Two of these, one on each side, hold the hoops of a mixer's wire guard at their spacing. Each lies in an upright plane square to the guard's top bar. Measure outward and downward from the underside of that 8 mm bar, at its middle.

- The top end is welded to the bar's underside, at 0.
- Five 5 mm hoops cross the plane, with centres at (24, 19.5), (46, 32), (67, 45), (88, 58) and (109, 70) mm. The rib runs beneath them and touches each.
- An 8 mm ring crosses at (127, 84) mm; the lower end is welded to it.
- The guard is lifted by hand, knocked by bowls and washed daily.
- No sharp ends or pockets that hold dough.
- Quantity: 600 a year.

The five hoops lie on a line that falls at 31°, so one straight length of wire parallel to it, a wire's thickness below, touches them all. I use 5 mm stainless 304 like the hoops' own section, which welds evenly.

That straight line cannot simply run on up to the bar: at the height of the bar's underside it would be about 17 mm too far inward and miss it. So the top of the rib is bent. It drops straight from the bar for about 6 mm, turns through a 7.5 mm radius, one and a half wire diameters, and then follows the hoops at 31.1° to the ring.

The whole rib takes about 152 mm of wire and one bend, and the same piece serves both sides. It is welded in the guard's fixture and polished with it, which also smooths the ends.

The part in CadQuery (millimetres):

```python
"""Side rib. Z is height above the floor: the underside of the guard's top bar lies at X = 0, Z = 760, and outward is -X."""

from math import cos, radians, sin, tan
import cadquery as cq

PIVOT_Z = 764
BOW_D = 8
WIRE_D = 5
SIDE_RIB_Z, SIDE_RIB_SLOPE, SIDE_RIB_L = 749.5, 31.1, 142


def side_rib_path():
    slope = radians(SIDE_RIB_SLOPE)
    # distance from the corner to each end of the bend
    t = 1.5 * WIRE_D * tan((radians(90) - slope) / 2)
    return (
        cq.Workplane("XZ")
        .moveTo(0, PIVOT_Z - BOW_D / 2)
        .lineTo(0, SIDE_RIB_Z + t)
        .tangentArcPoint((-t * cos(slope), SIDE_RIB_Z - t * sin(slope)), relative=False)
        .lineTo(-SIDE_RIB_L * cos(slope), SIDE_RIB_Z - SIDE_RIB_L * sin(slope))
        .wire()
    )


path = side_rib_path()
d = WIRE_D

result = (
    cq.Workplane("XY", origin=(0, 0, PIVOT_Z - BOW_D / 2))
    .circle(d / 2)
    .sweep(path)
)
```
